Crank-end block of a bench malt mill, 2,000 a year. Datum: x outward from its inner face, y from mid-width, z up from the board. Side plates 50 mm high close both edges, 75 mm apart; M4 screws at x 6, z 8 and 42. At y +16.8, z 22: a bush, 14 across, 10 long, standing 0.8 proud inside; its 10 mm shaft passes out. At y −16.8, z 22: a gap-setting barrel, 20 across, 10 long, flush inside, captive outward; its knob, 12.5 over the knurl, passes out, read in 45° steps over the upper half turn. An M5 screw from the −y edge locks it at x 6. An M3×10 screw from outside holds the hopper at y 0, z 45, through 2.7 mm of lip and nut. An M6 screw from below at x 6, y 0 pulls 940 N. Rollers push 250 N sideways. Damp.

Both bearing seats have to be parallel, so I bore them from the inner face in one set-up. The block is milled from 6061-T6 flat bar, 12 mm thick.

The barrel's seat is 10 mm deep. The 2 mm left behind it has a 13 mm hole, which stops the barrel but lets the knurl through. The bush seat is 9.2 mm deep, so the bush stands 0.8 mm proud.

The M5 lock screw has 10.7 mm of metal between the edge and the barrel, about twice its diameter. The M6 thread is 12 mm deep and the M4 threads 10 mm.

The hopper screw's head sits in a counterbore 6.5 mm deep. That leaves 5.5 mm of block, and with 2.7 mm of lip and nut a 10 mm screw reaches right through. Its hole is 4 mm wide, so the screw can find the nut.

Five engraved ticks, 45° apart, cover the knob's upper half turn.

The part in CadQuery (millimetres):

```python
"""Crank block. End block, with its inner face at x = 0. Outward is -x here, so the brief's x 6 is x = -6; y and z are the brief's."""

import cadquery as cq

BREAK = 0.3
TAP_DRILL = {4: 3.3, 5: 4.2, 6: 5}
RUN_OUT = 3  # drilled beyond a blind thread
BLOCK_W, BLOCK_H, BLOCK_T = 75, 50, 12
PLATE_M = 4
PLATE_THREAD = 10
PLATE_SCREW_Z = (8, 42)
AXIS_Y, AXIS_Z = 16.8, 22  # drive shaft at +y, knobs at -y
SHAFT_PASS_D, KNOB_PASS_D = 12.5, 13  # where shaft and knobs leave the blocks; a knob's raised knurl goes through
KEEP_Z = 45
KEEP_BORE_D = 7
KEEP_BORE_DEPTH = 6.5
KEEP_HOLE = 4  # wide, so that a screw finds its nut wherever the hopper's feet set it
MOUNT_M, MOUNT_THREAD = 6, 12  # M6 x 1 under each block, for the user's board
TICK_FROM, TICK_L, TICK_DEPTH, TICK_ANGLES = 8, 5, 0.25, range(0, 181, 45)  # gaps of 0.65, 0.94, 1.6, 2.28 and 2.55
DRIVE_BUSH_D = 14
DRIVE_BUSH_L = 10
BUSH_PROUD = 0.8
BARREL_D, BARREL_L = 20, 10
LOCK_M = 5
BLOCK_TAPS = [(s * BLOCK_W / 2, z, (0, -s, 0), PLATE_M, PLATE_THREAD) for s in (-1, 1) for z in PLATE_SCREW_Z] + [
    (-BLOCK_W / 2, AXIS_Z, (0, 1, 0), LOCK_M, BLOCK_W / 2 - AXIS_Y - BARREL_D / 2 + RUN_OUT),
    (0, 0, (0, 0, 1), MOUNT_M, MOUNT_THREAD)]


def tick():
    """The vee of an engraved line, along y."""
    return (
        cq.Workplane("XZ", origin=(-BLOCK_T, -AXIS_Y + TICK_FROM, AXIS_Z))
        .polygon(4, 2 * TICK_DEPTH)
        .extrude(-TICK_L)
    )


block = (
    cq.Workplane("YZ", origin=(-BLOCK_T, 0, 0))
    .rect(BLOCK_W, BLOCK_H, centered=(True, False))
    .extrude(BLOCK_T)
    .copyWorkplane(cq.Workplane("YZ"))
    .pushPoints([(AXIS_Y, AXIS_Z)])
    .cboreHole(SHAFT_PASS_D, DRIVE_BUSH_D, DRIVE_BUSH_L - BUSH_PROUD)
    .pushPoints([(-AXIS_Y, AXIS_Z)])
    .cboreHole(KNOB_PASS_D, BARREL_D, BARREL_L)
    .faces("<X or >X")
    .edges()
    .chamfer(BREAK)
    .copyWorkplane(cq.Workplane("ZY", origin=(-BLOCK_T, 0, KEEP_Z)))
    .pushPoints([(0, 0)])
    .cboreHole(KEEP_HOLE, KEEP_BORE_D, KEEP_BORE_DEPTH)
)

for y, z, way, m, depth in BLOCK_TAPS:
    plane = cq.Plane(origin=(-BLOCK_T / 2, y, z), xDir=(1, 0, 0), normal=way)
    block = block.cut(cq.Workplane(plane).circle(m / 2).extrude(depth))
    block = block.cut(cq.Workplane(plane).circle(TAP_DRILL[m] / 2).extrude(depth + RUN_OUT))

for a in TICK_ANGLES:
    block = block.cut(tick().rotate((-BLOCK_T, -AXIS_Y, AXIS_Z), (0, -AXIS_Y, AXIS_Z), a))

result = block
```
